This is the fixed foot of a 60 kg robot arm, 300 a year. Heights count from its underside, radii from the arm's upright axis, and angles from the front, anticlockwise seen from above. Below, a flat carriage has six M20 threads at radius 300, 9° to each side of 0°, 120° and 240°, and 16 mm locating pins at 120° and 240°. On top, at 400, sits a gear unit: body 284 across and 60 deep, flange 326, 24 M10 screws on a 304 circle, three 12 mm dowels at radius 153, at -105°, -75° and -45°, whose holes are finished through its flange and the foot together, with the screws tight. Below it an oil room must drain. Two cable loops wind round the foot at radius 216, inside a sheet drum of radius 258. At the rear, 280 out and 110 up, a box is screwed on with four M6 on 176 x 100, round a cable window of 150 x 84. The arm tilts the foot with up to 11 kNm and twists it with 7.

The cables need the space round the middle, so I make a slim pedestal on a wide flange. Hollow, with an oil room and a box pad, it suits sand casting; ductile iron is stiff and tough.

The pedestal is about 170 in radius with a wall near 13, which leaves 88 mm to the drum. At 11 kNm it sees about 10 MPa. The flange is 38 thick and reaches 330 at the three bolt groups, drawing in to 298 between them. Six M20 each take 2 × 11 / (6 × 0.3) = 12 kN of tilt. Their seats are milled to 26.

The 284 bore goes 72 deep, so 12 mm of oil room lie under the gear unit. A 200 mm cap seat closes it below, and a drain leads out at the front. A low rim at radius 258 centres the drum and has its four M6 threads. Two pads at radius 216 take the cable clips. The rear pad has the milled window. The three dowel holes are drawn as finished: the shop only drills them to 10, and they are opened and reamed to 12 through the flange once the gear unit is screwed on. Faces, bores and threads are machined, the rest is painted.

CAD program (FreeCAD, mm):

```python
"""Base."""

import math
import FreeCAD as App
import Part
from FreeCAD import Vector

STOCK = 3  # on the machined faces of castings
DRAFT = 2
LEAD_IN = 0.6
SKIM = 12
THREAD_PITCH = {3: 0.5, 4: 0.7, 5: 0.8, 6: 1, 8: 1.25, 10: 1.5, 12: 1.75, 16: 2, 20: 2.5}
TAP_DRILL = {3: 2.5, 4: 3.3, 5: 4.2, 6: 5, 8: 6.8, 10: 8.5, 12: 10.2, 16: 14, 20: 17.5}
CLEAR = {3: 3.4, 4: 4.5, 5: 5.5, 6: 6.6, 8: 9, 10: 11, 12: 13.5, 16: 17.5, 20: 22}
SIDES = (-1, 1)
CENTRE = ((0, 0),)


def plane(origin, x_dir, z_dir):
    """The placement with its own x and z along the given directions."""
    x, z = Vector(*x_dir), Vector(*z_dir)
    return App.Placement(Vector(*origin), App.Rotation(x, z.cross(x), z, "ZXY"))


def facing(way, x=0, y=0, z=0):
    """The plane through a point that looks along "+X" to "-Z". Its own x is Y on an X face, else X."""
    normal = [(1 if way[0] == "+" else -1) * (axis == way[1]) for axis in "XYZ"]
    return plane((x, y, z), (0, 1, 0) if way[1] == "X" else (1, 0, 0), normal)


def radial(radius, angle, z):
    """The plane that touches an upright cylinder, with its own x level."""
    return plane((*polar(radius, angle), z), (*polar(1, angle + 90), 0), (*polar(1, angle), 0))


def polar(radius, angle):
    return radius * math.cos(math.radians(angle)), radius * math.sin(math.radians(angle))


def ring(diameter, count, start=0):
    return [polar(diameter / 2, start + 360 * k / count) for k in range(count)]


def corners(length, width):
    return [(i * length / 2, j * width / 2) for i in SIDES for j in SIDES]


def pair(distance):
    return [(i * distance / 2, 0) for i in SIDES]


def at_spots(tool, on, spots=CENTRE):
    """Copies of a tool at each of its spots on a plane."""
    return [tool.transformed((on * App.Placement(Vector(x, y, 0), App.Rotation())).toMatrix()) for x, y in spots]


def turned(profile):
    """The solid of a half section of (radius, height) points, revolved about Z."""
    points = [Vector(r, 0, z) for r, z in profile]
    face = Part.Face(Part.makePolygon(points + points[:1]))
    return Part.makeSolid(face.revolve(Vector(0, 0, 0), Vector(0, 0, 1), 360).Shells[0])


def outline(size, z, grow=0):
    """A rounded rectangle of (length, width, corner radius)."""
    x, y, r = size[0] / 2 + grow, size[1] / 2 + grow, size[2] + grow
    m = r * (1 - math.sqrt(0.5))
    return Part.Wire([edge.toShape() for edge in (
        Part.LineSegment(Vector(r - x, -y, z), Vector(x - r, -y, z)),
        Part.Arc(Vector(x - r, -y, z), Vector(x - m, m - y, z), Vector(x, r - y, z)),
        Part.LineSegment(Vector(x, r - y, z), Vector(x, y - r, z)),
        Part.Arc(Vector(x, y - r, z), Vector(x - m, y - m, z), Vector(x - r, y, z)),
        Part.LineSegment(Vector(x - r, y, z), Vector(r - x, y, z)),
        Part.Arc(Vector(r - x, y, z), Vector(m - x, y - m, z), Vector(-x, y - r, z)),
        Part.LineSegment(Vector(-x, y - r, z), Vector(-x, r - y, z)),
        Part.Arc(Vector(-x, r - y, z), Vector(m - x, m - y, z), Vector(r - x, -y, z)),
    )])


def boss(on, size, depth, draft=DRAFT):
    """A boss whose face lies on the plane and that widens behind it by the draft."""
    root = outline(size, -depth, depth * math.tan(math.radians(draft)))
    return Part.makeLoft([root, outline(size, 0)], True, True).transformed(on.toMatrix())


def pocket(on, size, top, bottom):
    """A pocket whose size is a diameter, or (length, width, corner radius)."""
    if isinstance(size, tuple):
        tool = Part.Face(outline(size, bottom)).extrude(Vector(0, 0, top - bottom))
    else:
        tool = Part.makeCylinder(size / 2, top - bottom, Vector(0, 0, bottom))
    return at_spots(tool, on)


def faced(on, size, stock=STOCK + 1):
    return pocket(on, size, stock, 0)


def skimmed(on, length, height):
    """Upright faces along the plane's x, cut by the side of a mill that passes SKIM from the plane's origin."""
    return pocket(on, (length, 2 * SKIM, SKIM - 1), height, 0)


def sunk(on, size, depth):
    return pocket(on, size, 0, -depth)


def seat(on, diameter, depth):
    """A bore to IT7 with a lead-in."""
    r = diameter / 2
    return at_spots(turned([(0, 0), (r + LEAD_IN, 0), (r, -LEAD_IN), (r, -depth), (0, -depth)]), on)


def drilled(on, diameter, depth, spots=CENTRE):
    return at_spots(Part.makeCylinder(diameter / 2, depth, Vector(0, 0, -depth)), on, spots)


def tapped(on, thread, depth, spots=CENTRE, above=0):
    r, drill = thread / 2, TAP_DRILL[thread] / 2
    floor = -depth - 2 * THREAD_PITCH[thread]
    tool = turned([(0, above), (r, above), (r, -depth), (drill, -depth), (drill, floor), (0, floor)])
    return at_spots(tool, on, spots)


OIL_PLUG = 16  # thread
REDUCER_BODY = 284
CASE_SCREW, CASE_HOLES = 10, ring(304, 24, 7.5)
BLOCK_DOWEL, BLOCK_DOWEL_R, A1_ZERO = 12, 153, -45  # the dowels' diameter, their radius, and the angle of the third; A1 is the arm's upright axis
PIN_HOLES = [polar(BLOCK_DOWEL_R, a) for a in (-105, -75, A1_ZERO)]  # in the case's flange, between its screws
LOOP_HOLDER_BORE = 39
BASE_GROUPS, BASE_BOLT_R = (0, 120, 240), 300
BASE_BOLTS = [polar(BASE_BOLT_R, group + side * 9) for group in BASE_GROUPS for side in SIDES]
BASE_PIN = 16
FLANGE_R, FLANGE_WAIST, FLANGE_TOP, BOLT_SEAT = 330, 298, 38, 26
DRUM_R = 258
DRUM_SCREW_Z = 52
COVER_SCREW_ANGLES = (-70, 0, 70)
A1_SEAT = facing("+Z", z=400)
SUMP_DEPTH, SUMP_CAP, SUMP_CAP_HEIGHT = 72, 200, 13  # the oil room under the A1 reducer
SUMP_FLOOR = facing("+Z", z=A1_SEAT.Base.z - SUMP_DEPTH)
A1_DRAIN = radial(167, 0, SUMP_FLOOR.Base.z + 9)
BOX_SEAT, BOX_PAD, BOX_WINDOW = facing("-X", -280, 0, 110), (200, 180), (150, 84, 20)
BOX_HOLES = corners(176, 100)
LOOP_R, LOOP_ANGLE = 216, 42  # the two cable loops round the pedestal are held so far from the rear


def loop_seat(side, z, up):
    angle = 180 + side * LOOP_ANGLE
    return plane((*polar(LOOP_R, angle), z), (*polar(1, angle), 0), (0, 0, up))


BASE_GATE = facing("+X", FLANGE_R - 2, 0, -STOCK)
BASE_HOLDERS = [loop_seat(side, FLANGE_TOP + 28, 1) for side in SIDES]
BASE_CUTS = [
    faced(facing("-Z"), 2 * FLANGE_R + 10),  # base face
    faced(A1_SEAT, 350),  # reducer seat
    seat(A1_SEAT, REDUCER_BODY, SUMP_DEPTH),  # reducer bore
    tapped(A1_SEAT, CASE_SCREW, 24, CASE_HOLES),  # reducer screws
    seat(SUMP_FLOOR, SUMP_CAP, SUMP_CAP_HEIGHT),  # sump cap
    # bolt recesses
    *(faced(plane((*polar(BASE_BOLT_R - 2, a), BOLT_SEAT), (*polar(1, a + 90), 0), (0, 0, 1)), (146, 50, 22), FLANGE_TOP - BOLT_SEAT) for a in BASE_GROUPS),
    faced(BOX_SEAT, (230, 170, 11), 22),  # box seat
    sunk(BOX_SEAT, BOX_WINDOW, 56),  # cable window
    tapped(BOX_SEAT, 6, 14, BOX_HOLES),  # box screws
    skimmed(plane((BASE_GATE.Base.x + SKIM, 0, FLANGE_TOP), (0, 1, 0), (0, 0, -1)), 110, FLANGE_TOP),  # gate pad
    faced(A1_DRAIN, 26, 6),  # oil plug seat
]
BASE_DRILLING = [
    drilled(facing("+Z", z=BOLT_SEAT), CLEAR[20], BOLT_SEAT, BASE_BOLTS),  # bolt holes
    drilled(facing("+Z", z=BOLT_SEAT), BASE_PIN, BOLT_SEAT, ring(2 * BASE_BOLT_R, 3)),  # pin holes
    # drum screws
    *(tapped(radial(DRUM_R, half + angle, DRUM_SCREW_Z), 6, 12, above=1) for half in (0, 180) for angle in COVER_SCREW_ANGLES[::2]),
    # holder screws
    *(tapped(on, 6, 12, pair(LOOP_HOLDER_BORE + 28)) for on in BASE_HOLDERS),
    drilled(A1_DRAIN, TAP_DRILL[OIL_PLUG], 28),  # oil way
    tapped(A1_DRAIN, OIL_PLUG, 14),  # oil plug
    drilled(A1_SEAT, BLOCK_DOWEL, 16, PIN_HOLES),  # block dowels
]


def base_skin():
    top = A1_SEAT.Base.z + STOCK
    sections = []
    for z, less in ((-STOCK, 0), (FLANGE_TOP - 5, 1.5), (FLANGE_TOP, 6)):
        edges = []
        for a in BASE_GROUPS:
            lobe = [Vector(*polar(FLANGE_R - less, a + turn), z) for turn in (-16, 0, 16)]
            waist = Vector(*polar(FLANGE_WAIST - less, a + 60), z)
            following = Vector(*polar(FLANGE_R - less, a + 104), z)
            edges.append(Part.Arc(*lobe).toShape())
            edges.append(Part.Arc(lobe[-1], waist, following).toShape())
        sections.append(Part.Wire(edges))
    flange = Part.makeLoft(sections, True, True)
    drum = turned([(0, 30), (DRUM_R, 30), (DRUM_R - 1, 64), (DRUM_R - 16, 64), (DRUM_R - 20, 36), (200, 36), (180, 48), (175, 66), (168, top), (0, top)])
    box_pad = boss(facing("+Z", BOX_SEAT.Base.x + 14, 0, BOX_PAD[1]), (34, BOX_PAD[0], 6), BOX_PAD[1] + STOCK, 1)
    holder_pads = [boss(on * App.Placement(Vector(-8, 0, 0), App.Rotation()), (96, 36, 6), 31) for on in BASE_HOLDERS]
    return flange.fuse(drum).fuse(box_pad).multiFuse(holder_pads).removeSplitter()


def base_core():
    bore, floor = REDUCER_BODY / 2 - STOCK, SUMP_FLOOR.Base.z + STOCK
    return turned([(0, -50), (160, -50), (164, -STOCK), (157, 270), (132, 300), (SUMP_CAP / 2 - STOCK, 308), (SUMP_CAP / 2 - STOCK, floor), (bore, floor), (bore, 404), (bore - 4, 450), (0, 450)])


piece = base_skin().cut(base_core())
for tools in BASE_CUTS + BASE_DRILLING:
    piece = piece.cut(tools)

result = piece
Part.show(result)
```
